Design the outer shell of a lengthening prosthetic shin. Datum: its lower end, z = 0, on the screw's axis; x to the toe.

- Slides on an octagon 40.5 mm across the main flats, 43.1 across the slanting ones. The octagon's top stands at z 140.7 when shortest, where the shell stops it, and at 65.7 when longest. Below, the octagon meets a wider collar in a 3 mm blend; the collar's top stands at z −0.3 when shortest.
- An M16 screw hangs on the axis in a thumbwheel, 69.5 mm across, z 145.5 to 159.5. A thumb must reach the wheel from the front.
- A socket cradle fits over the top, z 163.8; over the wheel and ahead of x 17.6 its underside is at z 159.9, and a boss there rests on the screw's head at z 159.3. Its opening is 89.1 mm wide, from x −46.5 to 29.3. M4 screws enter at z 153.5 from both sides at x −7.5, from the back at y 0, and from above at (x, y) = (−36, ±26), (−40, ±11).
- At the back, z 41, an M4 × 10 clamp screw must stop with its tip at x −16.65. Its tee nut has a 15 mm flange and a 5.5 mm barrel, 6 long.
- Bending 48 N m; the screw carries the weight.
- The workshop's printers take no filled, soft or high-temperature filament. 50 a year.

Long bore, wheel pocket and hollow walls in one piece suit printing, and PETG is a tough filament within the printers' limit. It stands upright, so the walls of the bore and pocket come out clean. Two flat ceilings need support: the bulkhead's underside, 40.9 mm across with a hole in its middle, and the top of the 25 mm channel in the back. The first support is pulled out through the mouth, the second from behind.

The octagonal bore has 0.2 mm play a side. At full length 63 mm of it still guides the slide, so the mouth takes at least 48 / 0.063 = 0.76 kN. A bulkhead at z 140.7 is the short stop. Above it a 70.6 mm pocket holds the wheel, which stands nearly 6 mm out of a 43 mm window in front.

Between a 2 mm skin and the guide tube are five hollow rooms with steep roofs that need no support. The back stays solid, because the clamp screw pulls there. Its nut goes in from the bore, so the screw draws the flange against the wall instead of out of it.

Seven holes take heat-set M4 inserts for the cradle. The strength across the layers at the mouth and the clamp hole must be tested.

CAD program (build123d, mm):

```python
"""Outer shin."""

import math
from build123d import *

LEAD_IN = 0.8
INNER_Z, INNER_H = 71, 176.5
SLIDE_AF, SLIDE_CORNER, SLIDE_PLAY = 40.5, 10, 0.2  # with this play the bore takes the step's moment off the lock screw
SHUT = 2.2
LOCK_D = 4
LOCK_L = 10
LOCK_PITCH = 0.7
SHIN_Z, SHIN_H, SHIN_FOOT_R = 109, 163.8, 4.5
SHIN_ROWS = [(0, 27.5, -26.7, 30, 17.5, 14.5), (15, 28.2, -27.3, 31.8, 17.8, 15), (40, 29.2, -30, 34.4, 18.2, 16.5), (65, 29.8, -37.3, 36.7, 18.6, 18),
             (90, 29.8, -44, 39, 19, 19.5), (115, 29.5, -46.3, 41.3, 19.5, 21), (145, 29, -46.3, 43.9, 20.5, 22), (SHIN_H, 29, -46.2, 44.25, 21, 22)]
SHIN_TOP = SHIN_Z + SHIN_H
SCOOP_X, SCOOP_W, SCOOP_FLOOR, SCOOP_TIPS, SCOOP_SHOULDERS, SCOOP_R, SCOOP_BLEND, SCOOP_LIP = -1, 20, 29, (42, 137), (55, 121), 5, 4, 3
CHANNEL_W, CHANNEL_FLOOR, CHANNEL_TOP, CHANNEL_R, CHANNEL_LIP = 25, -29.3, 132, 4, 2
LOCK_H, SEAM_W, SEAM_DEPTH = 41, 0.6, 0.3
TEE_FLANGE_D, TEE_FLANGE_T, TEE_BARREL_D, TEE_L, TEE_PRONG, TEE_PRONGS, TEE_SINK = 15, 0.8, 5.5, 6, (2.5, 0.8, 3), 4, 0.2
TEE_PLAIN_D, TEE_PLAIN_L = 4.2, 3 * LOCK_PITCH  # the barrel's plain end takes the screw's thread run-out (ISO 4762), so that the head reaches its seat
MOUTH_EDGE = 1.7  # clears the collar's blend
BULKHEAD_H = INNER_Z + INNER_H + SHUT - SHIN_Z  # the short stop
SHANK_BORE = 16.6
WELL_R, WELL_DEPTH = (13, 26.5), 1.8  # a recess in the bulkhead, round the boss on which the wheel's hub rests
SHIN_WALL, SHIN_RIB, HOLLOW_FLOOR, TUBE_EAVES, SKIN_EAVES, RIDGE = 2, 2.2, 10, 130.5, 139, 150
WHEEL_D = 69.5
WHEEL_T = 14
WHEEL_PLAY, WINDOW_W, WINDOW_EDGE = 0.3, 43, 1.8
END_PLAY = 0.5  # of wheel and screw head together, between the bulkhead and the cradle's boss
WHEEL_POCKET_D = 70.6  # the screw meets its bore before the wheel can meet the pocket
PILOT_H, STEP_X = 3.9, 17  # the outer shin's rim steps down in front, and takes the cradle's pilot
SCREW_HEAD = 10
HEX_POCKET_DEPTH = 10.2
PIVOT_H = 0.6
SCREW_Z = SHIN_TOP - PILOT_H - PIVOT_H - SCREW_HEAD
WHEEL_Z = SCREW_Z + HEX_POCKET_DEPTH - WHEEL_T
WHEEL_POCKET_H = SHIN_TOP - WHEEL_Z + END_PLAY
SOCKET_X = -7.5
CRADLE_SCREW_DROP = 10.3
M4_HEAD_BORE = 7.6
INSERT_SINK = 0.3
SHIN_SIDE, SHIN_BACK = SHIN_ROWS[-1][3], SOCKET_X - SHIN_ROWS[-1][2]
SHIN_INSERTS = [(90, SHIN_SIDE - INSERT_SINK), (180, SHIN_BACK - INSERT_SINK), (270, SHIN_SIDE - INSERT_SINK)]  # angle, radius about the socket's axis
TIE_PAIRS = [(-36, 26), (-40, 11)]
TIES = [(x, side * y) for x, y in TIE_PAIRS for side in (-1, 1)]
M4_INSERT = (5, 8)
INSERT_EDGE = 0.3
INSERT_ROOM = 1.5
UP, DOWN = (Align.CENTER, Align.CENTER, Align.MIN), (Align.CENTER, Align.CENTER, Align.MAX)


def radial(angle, radius, z, x=0):
    """A place on an upright cylinder about (x, 0), with its Z pointing outward."""
    return Pos(x, 0, z) * Rot(0, 0, angle) * Pos(radius, 0, 0) * Rot(0, 90, 0)


def even(rows, count):
    """Rows at even steps, on curves that pass through the given ones and never overshoot them."""
    steps = [math.dist(a[:2], b[:2]) for a, b in zip(rows, rows[1:])]
    rates = [[(v - u) / h for u, v in zip(a, b)] for a, b, h in zip(rows, rows[1:], steps)]
    slopes = [rates[0], *([2 * p * q / (p + q) if p * q > 0 else 0 for p, q in zip(a, b)] for a, b in zip(rates, rates[1:])), rates[-1]]
    out = []
    for i in range(count):
        s, k = i * sum(steps) / (count - 1), 0
        while k < len(steps) - 1 and s > steps[k]:
            s, k = s - steps[k], k + 1
        t, h = s / steps[k], steps[k]
        out.append([(1 + 2 * t) * (1 - t) ** 2 * a + t * (1 - t) ** 2 * h * p + t * t * (3 - 2 * t) * b + t * t * (t - 1) * h * q
                    for a, b, p, q in zip(rows[k], rows[k + 1], slopes[k], slopes[k + 1])])
    return out


def slide_section(play=0):
    """The octagon on which the two shins slide."""
    with BuildSketch() as section:
        Rectangle(SLIDE_AF + 2 * play, SLIDE_AF + 2 * play)
        chamfer(section.vertices(), SLIDE_CORNER + play * (2 - math.sqrt(2)))
    return section.sketch


def shin_section(front, back, half, front_r, rear_r, grow=0):
    with BuildSketch() as section:
        with Locations(((front + back) / 2, 0)):
            Rectangle(front - back + 2 * grow, 2 * (half + grow))
        fillet(section.vertices().group_by(Axis.X)[-1], front_r + grow)
        fillet(section.vertices().group_by(Axis.X)[0], rear_r + grow)
    return section.sketch


def scoop_outline():
    with BuildSketch() as outline:
        right, left = SCOOP_X + SCOOP_W / 2, SCOOP_X - SCOOP_W / 2
        Polygon((SCOOP_X, SCOOP_TIPS[0]), *((right, h) for h in SCOOP_SHOULDERS), (SCOOP_X, SCOOP_TIPS[1]),
                *((left, h) for h in SCOOP_SHOULDERS[::-1]), align=None)
    return outline.sketch


def scoops():
    """The six-sided recesses in the sides of the outer shin."""
    corners = scoop_outline()
    with BuildPart() as tool:
        with BuildSketch(Plane.XZ.offset(-SCOOP_FLOOR)) as outline:
            add(corners)
            fillet(outline.vertices(), SCOOP_R)
        extrude(amount=-25)
        fillet(tool.faces().sort_by(Axis.Y)[0].edges(), SCOOP_BLEND)
        mirror(about=Plane.XZ)
    return tool.solids()


def shin_hollow():
    """Five rooms between the outer shin's skin and its guide tube; their steep roofs print without support."""
    rows = even(SHIN_ROWS, 165)
    rows = [min(rows, key=lambda row: abs(row[0] - HOLLOW_FLOOR - (SKIN_EAVES - HOLLOW_FLOOR) * k / 20)) for k in range(21)]
    sections = [Pos(0, 0, h) * shin_section(*sizes, grow=-SHIN_WALL) for h, *sizes in rows]
    top = Pos(0, 0, RIDGE) * shin_section(*rows[-1][1:], grow=SKIN_EAVES - RIDGE - SHIN_WALL)
    tube, flare, scoop = slide_section(SLIDE_PLAY + SHIN_WALL), slide_section(SLIDE_PLAY + SHIN_WALL + RIDGE + 1 - TUBE_EAVES), scoop_outline()
    with BuildPart() as hollow:
        loft(sections)
        loft([sections[-1], top], ruled=True)
        loft([tube, Pos(0, 0, TUBE_EAVES) * tube, Pos(0, 0, RIDGE + 1) * flare], ruled=True, mode=Mode.SUBTRACT)
        for way in (1, -1):
            with BuildSketch(Plane.XZ.offset(way * (SCOOP_FLOOR - SHIN_WALL))):
                add(scoop)
                offset(amount=SHIN_WALL + 0.1, kind=Kind.INTERSECTION)
            extrude(amount=way * SCOOP_FLOOR, mode=Mode.SUBTRACT)
        with BuildSketch():
            with Locations((SCOOP_X, 0)):
                Rectangle(SHIN_RIB, 2 * WHEEL_D)
            # two ribs stand behind the edges of the slide's front face; the back, which takes the lock screw, is solid
            with GridLocations(0, SLIDE_AF - 2 * SLIDE_CORNER, 1, 2):
                Rectangle(WHEEL_D, SHIN_RIB, align=(Align.MIN, Align.CENTER))
            Rectangle(WHEEL_D, CHANNEL_W + 2 * SHIN_WALL, align=(Align.MAX, Align.CENTER))
        extrude(amount=SHIN_H, mode=Mode.SUBTRACT)
    return hollow.solids()


SHIN_INSERT_PLACES = [*(radial(a, r, SHIN_H - CRADLE_SCREW_DROP, SOCKET_X) for a, r in SHIN_INSERTS), *(Pos(x, y, SHIN_H) for x, y in TIES)]
LOCK_INSERT_PLACE = radial(180, SLIDE_AF / 2 + SLIDE_PLAY + TEE_SINK, LOCK_H)


def make_lock_insert():
    with BuildPart() as nut:
        Cylinder(TEE_FLANGE_D / 2, TEE_FLANGE_T, align=UP)
        Cylinder(TEE_BARREL_D / 2, TEE_L, align=UP)
        with Locations((0, 0, TEE_FLANGE_T)):
            with PolarLocations((TEE_FLANGE_D - TEE_PRONG[0]) / 2 - 0.1, TEE_PRONGS):
                Box(*TEE_PRONG, align=UP)
        with Locations((0, 0, TEE_L)):
            CounterBoreHole(LOCK_D / 2, TEE_PLAIN_D / 2, TEE_PLAIN_L)
    return nut.part


sections = [Pos(0, 0, h) * shin_section(*sizes) for h, *sizes in even(SHIN_ROWS, 15)]
bore, recesses, hollow, tee = slide_section(SLIDE_PLAY), scoops(), shin_hollow(), make_lock_insert()
with BuildPart() as shin:
    loft(sections)
    fillet(shin.faces().sort_by(Axis.Z)[0].edges(), SHIN_FOOT_R)
    chamfer(shin.faces().sort_by(Axis.Z)[-1].edges(), LEAD_IN)
    add(recesses, mode=Mode.SUBTRACT)
    lips = shin.edges(Select.NEW).filter_by(lambda e: e.geom_type == GeomType.BSPLINE and abs(e.center().X - SCOOP_X) < SCOOP_W / 2 + 0.1)
    fillet(lips, SCOOP_LIP)
    with BuildPart(mode=Mode.SUBTRACT) as channel:
        with Locations((CHANNEL_FLOOR, 0, CHANNEL_TOP)):
            Box(30, CHANNEL_W, CHANNEL_TOP, align=(Align.MAX, Align.CENTER, Align.MAX))
        fillet(channel.edges(), CHANNEL_R)
    lips = shin.edges(Select.NEW).filter_by(lambda e: e.geom_type == GeomType.BSPLINE and abs(e.center().Y) < CHANNEL_W / 2 + 0.1)
    fillet(lips, CHANNEL_LIP)
    with BuildSketch():
        add(bore)
    extrude(amount=BULKHEAD_H, mode=Mode.SUBTRACT)
    loft([Pos(0, 0, -1) * slide_section(SLIDE_PLAY + MOUTH_EDGE + 1), Pos(0, 0, MOUTH_EDGE + 1) * slide_section(SLIDE_PLAY - 1)], mode=Mode.SUBTRACT)
    Hole(SHANK_BORE / 2)
    with Locations((0, 0, SHIN_H)):
        Hole(WHEEL_POCKET_D / 2, WHEEL_POCKET_H)
        Cone(WHEEL_POCKET_D / 2 - LEAD_IN, WHEEL_POCKET_D / 2 + LEAD_IN, 2 * LEAD_IN, align=DOWN, mode=Mode.SUBTRACT)
    with BuildSketch(Plane.XY.offset(SHIN_H)):
        Rectangle(WHEEL_D / 2, WINDOW_W, align=(Align.MIN, Align.CENTER))
    extrude(amount=-WHEEL_POCKET_H, mode=Mode.SUBTRACT)
    with BuildSketch(Plane.XY.offset(SHIN_H - WHEEL_POCKET_H)):
        Circle(WELL_R[1])
        Circle(WELL_R[0], mode=Mode.SUBTRACT)
    extrude(amount=-WELL_DEPTH, mode=Mode.SUBTRACT)
    # the step lies clear of the cradle, so that the window's thin edges carry nothing
    with Locations((STEP_X, 0, SHIN_H - PILOT_H - WHEEL_PLAY)):
        Box(WHEEL_D, 2 * WHEEL_D, 2 * PILOT_H, align=(Align.MIN, Align.CENTER, Align.MIN), mode=Mode.SUBTRACT)
    with BuildSketch(Plane.YZ.offset(STEP_X)):
        with Locations((0, SHIN_H - PILOT_H - WHEEL_PLAY - WINDOW_EDGE)):
            Trapezoid(WINDOW_W + 2 * WINDOW_EDGE, WINDOW_EDGE, 135, align=(Align.CENTER, Align.MIN))
    extrude(amount=WHEEL_D / 2, mode=Mode.SUBTRACT)
    with Locations(SHIN_INSERT_PLACES):
        CounterSinkHole(M4_INSERT[0] / 2, M4_INSERT[0] / 2 + INSERT_EDGE, M4_INSERT[1] + 2 * INSERT_ROOM, 90)
    with Locations(LOCK_INSERT_PLACE):
        add(tee, mode=Mode.SUBTRACT)
        Cylinder(TEE_BARREL_D / 2, TEE_L, align=UP, mode=Mode.SUBTRACT)
        with Locations((0, 0, TEE_L)):
            Cylinder(M4_HEAD_BORE / 2, LOCK_L, align=UP, mode=Mode.SUBTRACT)
        with Locations((0, 0, TEE_FLANGE_T)):
            Cylinder(TEE_FLANGE_D / 2 + TEE_SINK, 2 * TEE_FLANGE_T, align=DOWN, mode=Mode.SUBTRACT)
    # a fine seam runs down the back from the lock screw
    with BuildSketch(Plane.XZ):
        back = [(row[2] + SEAM_DEPTH, row[0]) for row in even(SHIN_ROWS, 41) if row[0] < LOCK_H]
        Polygon(*back, (CHANNEL_FLOOR - 2, back[-1][1]), (CHANNEL_FLOOR - 2, 0), align=None)
    extrude(amount=SEAM_W / 2, both=True, mode=Mode.SUBTRACT)
    add(hollow, mode=Mode.SUBTRACT)

result = shin.part
```
